- Closes the back of a robot's screen and neck, above the top tray.
- Datum: column's top end, middle of its tray-side face; x forward, z up.
- Bezel: outline 262 × 195 mm, corners 56 mm, leaning back 24°; back rim's middle at x = 47.7, z = 193.9.
- Display plate, parallel to it, back face's middle at x = 52.3, z = 195.9. M3 threads in that face at (±96, 74), (±101, −70), measured across and up the slope.
- Chin shell meets it along a seam from (8, ±54, 0) through (18, ±72, 72) to (81, ±115, 120).
- Steel stem, back face at x = 7; four level 2.9 mm screws, with 7 mm washers under their heads, pass through it into the chin at y = ±28, z = 16 and 70.
- The tray's edge is at x = −5; dishes are lifted straight up past the cover.
- Comes off for service; hands press on it with 50 N.
- 800 a year.

Dishes rise close behind the head, so the cover's back is a flat at x = 0, in line with the column's face. From there the sides sweep out to the bezel and the seam. Moulding gives this form and its screw seats in one piece, at a reasonable price for 800 a year; I use ABS with a 3 mm wall.

The cover must come off without disturbing the screen, so its screws enter from behind. Four sunk tubes run down to the display plate and end in 2.5 mm floors, which the M3 screws clamp. Four more seats at the neck end on the stem with 3 mm floors.

The mould opens square to the screen, since the rim and the four deep tubes point that way. The neck screws are level, 24° off that line. Their holes follow the draw at 4.3 mm across; through 3 mm of wall that still leaves a straight passage of about 3.4 mm for a 2.9 mm screw, and no slide is needed.

CAD program (CadQuery, mm):

```python
"""Head cover. The origin lies on the floor at the robot's middle, x forward and z up; the brief's datum is at (211, 0, 980)."""

import math
import cadquery as cq

CLEAR = {2: 2.4, 3: 3.4, 4: 4.5, 5: 5.5, 6: 6.6}
SHEET_T = 3  # display plate
WALL = 3  # mouldings
COLUMN_X = 211
RIB_Y = 28
RIB_D = 7
NECK_Z = 980
FACE_X, FACE_Z, FACE_TILT = 277, 1182, 24
FACE_W, FACE_H, FACE_R = 262, 195, 56
BEZEL_D = 20
BEZEL_WALL = 2.5
FRAME_DEPTH = 12  # from the face to the display plate
COVER_SCREWS = [(96, 74), (101, -70)]
NECK_SCREW_Z = (996, 1050)
NECK_SEAM = [(219, 54, NECK_Z), (219, 54.5, 992), (219.5, 56.5, 1012), (222, 62, 1033), (229, 72, 1052), (243, 86, 1070), (265, 101, 1086)]
BACK_FLAT = [(50, 0), (49, 0), (48, 0), (48, 0), (50, 0), (52, 0), (55, 0), (57, 0), (60, 0), (63, 0), (69, 0), (76, 0), (81, -1), (81, -5), (77, -6), (70, -5)]  # edge of the flat back: half width, and drop from the seam
BACK_SLOPE = 1.45  # the sides leave the flat back at this many mm across for each mm forward
SIDES = (1, -1)


def sin(degrees):
    return math.sin(math.radians(degrees))


def cos(degrees):
    return math.cos(math.radians(degrees))


def facing(origin, way):
    """A plane at origin that looks along way, with its x axis level."""
    way = cq.Vector(way)
    return cq.Plane(origin, cq.Vector(0, 0, 1).cross(way), way)


FACE = facing((FACE_X, 0, FACE_Z), (cos(FACE_TILT), 0, sin(FACE_TILT)))
BEZEL_BACK = facing(FACE.toWorldCoords((0, 0, -BEZEL_D)), FACE.zDir)
FRAME_BACK = facing(FACE.toWorldCoords((0, 0, -FRAME_DEPTH - SHEET_T)), FACE.zDir)
STEM_X = COLUMN_X + RIB_D
NECK_SCREWS = [(side * RIB_Y, z) for side in SIDES for z in NECK_SCREW_Z]


def bezel_corner(angle):
    """The point of the bezel's back edge that lies at angle above level, on a corner."""
    v = math.copysign(FACE_H / 2 - FACE_R, angle)
    return BEZEL_BACK.toWorldCoords((FACE_W / 2 - FACE_R + FACE_R * cos(angle), v + FACE_R * sin(angle), 0))


def even(ribs, count):
    """Ribs at even steps, on smooth curves through the given ones."""
    steps = [(b[0] - a[0]).Length for a, b in zip(ribs, ribs[1:])]
    rates = [[(q - p) * (1 / h) for p, q in zip(a, b)] for a, b, h in zip(ribs, ribs[1:], steps)]
    slopes = [rates[0], *([(p * hb + q * ha) * (1 / (ha + hb)) for p, q in zip(a, b)] for a, b, ha, hb in zip(rates, rates[1:], steps, steps[1:])), rates[-1]]
    out = []
    for i in range(count):
        s, k = i * sum(steps) / (count - 1), 0
        while k < len(steps) - 1 and s > steps[k]:
            s, k = s - steps[k], k + 1
        t, h = s / steps[k], steps[k]
        out.append([a * ((1 + 2 * t) * (1 - t) ** 2) + p * (t * (1 - t) ** 2 * h) + b * (t * t * (3 - 2 * t)) + q * (t * t * (t - 1) * h) for a, b, p, q in zip(ribs[k], ribs[k + 1], slopes[k], slopes[k + 1])])
    return out


def rib_loft(ribs, wall, last_way, span):
    """A smooth solid through sections that are two mirrored ribs (start, control, end) joined across; with wall, the room inside. span: how much of each rib is taken, 0 to 1 being all."""
    sections = []
    for k, rib in enumerate(ribs):
        ways = [cq.Vector(0, 0, 1) if k == 0 else last_way if k == len(ribs) - 1 else ribs[k + 1][i] - ribs[k - 1][i] for i in range(3)]
        runs = [rib[1] - rib[0], rib[2] - rib[0], rib[2] - rib[1]]
        inward = [run.cross(way).normalized() * math.copysign(1, rib[0].x - rib[2].x) for run, way in zip(runs, ways)]
        a, c, b = [p - n * (wall / (inward[0].dot(inward[1]) if i == 1 else 1)) for i, (p, n) in enumerate(zip(rib, inward))]

        def blend(s, t):
            return a * ((1 - s) * (1 - t)) + c * (s + t - 2 * s * t) + b * (s * t)

        s, t = span
        left = [blend(s, s), blend(s, t), blend(t, t)]
        right = [cq.Vector(p.x, -p.y, p.z) for p in reversed(left)]
        sections.append(
            cq.Wire.assembleEdges(
                [
                    cq.Edge.makeBezier(left),
                    cq.Edge.makeLine(left[2], right[0]),
                    cq.Edge.makeBezier(right),
                    cq.Edge.makeLine(right[2], left[0]),
                ]
            )
        )
    return cq.Workplane(obj=cq.Solid.makeLoft(sections))


def head_side(side):
    """All that lies behind the bezel and ahead of (1) or behind (-1) the neck's seam."""
    corner, top, low = bezel_corner(-45), BEZEL_BACK.toWorldCoords((0, FACE_H, 0)), BEZEL_BACK.toWorldCoords((0, -FACE_H, 0))
    zone = cq.Workplane("XZ", origin=(0, FACE_W, 0)).spline([(x, z) for x, _, z in NECK_SEAM] + [(corner.x, corner.z)])
    for x, z in [(low.x, low.z), (low.x, NECK_Z)] if side > 0 else [(top.x, top.z), (150, top.z), (150, NECK_Z)]:
        zone = zone.lineTo(x, z)
    return zone.close().extrude(2 * FACE_W)


def cover_body(wall=0.0):
    """The rear cover's outer form, or with wall the room inside it."""
    rim = [cq.Vector(*p) for p in NECK_SEAM] + [bezel_corner(a) for a in (-45, -22, -0.01)] + [BEZEL_BACK.toWorldCoords((FACE_W / 2, 0, 0))] + [bezel_corner(a) for a in (0.01, 30, 55, 75, 90)]
    ribs = []
    for start, (y, drop) in zip(rim, BACK_FLAT):
        end = cq.Vector(COLUMN_X, y, start.z + drop)
        control = start + (end - start) * max(0.2, 1 - 0.9 * (start.y - y) / (start.x - COLUMN_X) / BACK_SLOPE)
        ribs.append((start, cq.Vector(control.x, start.y + (y - start.y) * 0.1, control.z), end))
    ribs = [[p - cq.Vector(0, 0, 10) for p in ribs[0]], *ribs]
    ahead = cq.Workplane("YZ", origin=(COLUMN_X + wall, 0, FACE_Z)).rect(2 * FACE_W, 3 * FACE_W).extrude(FACE_W)
    return rib_loft(even(ribs, 28), wall, cq.Vector(0, -1, 0), (-0.12, 1.04)).intersect(ahead).intersect(head_side(-1))


def cone(plane, bottom, top, height):
    """A cone that stands below the plane, with its top on it."""
    return cq.Workplane(obj=cq.Solid.makeCone(top, bottom, height, plane.origin, plane.zDir * -1))


def pin(plane, radius, length):
    """A cylinder with its middle on the plane."""
    return cq.Workplane(plane).workplane(offset=-length / 2).circle(radius).extrude(length)


def cover_seats(depth=0.0):
    """Planes at the cover's screws, at depth behind the frame."""
    return [facing(FRAME_BACK.toWorldCoords((side * u, v, -depth)), FACE.zDir) for u, v in COVER_SCREWS for side in SIDES]


def cover_tubes():
    """The sunk seats of the cover's screws."""
    tubes = cq.Workplane()
    for seat in cover_seats():
        tubes = tubes.union(cone(seat, 6.2, 5.2, 50))
    for y, z in NECK_SCREWS:
        tubes = tubes.union(cone(facing((STEM_X, y, z), (1, 0, 0)), 9.5, 5.2, RIB_D - 1))
    return tubes


def cover_openings():
    openings = cq.Workplane()
    for seat in cover_seats():
        openings = openings.union(pin(seat, CLEAR[3] / 2, 6))
    for seat in cover_seats(BEZEL_WALL):
        openings = openings.union(cone(seat, 4.1, 3.2, 50))
    for y, z in NECK_SCREWS:
        openings = openings.union(cone(facing((STEM_X - WALL, y, z), (1, 0, 0)), 6.6, 3.6, RIB_D - WALL + 1))
        openings = openings.union(pin(facing((STEM_X - WALL / 2, y, z), FACE.zDir), 2.15, 2 * WALL))
    return openings


cover = cover_body().cut(cover_body(WALL).cut(cover_tubes()))
for seat in cover_seats():
    cover = cover.union(cone(seat, 5.3, 5.2, BEZEL_D - FRAME_DEPTH - SHEET_T))
cover = cover.cut(cover_openings())

result = cover
```
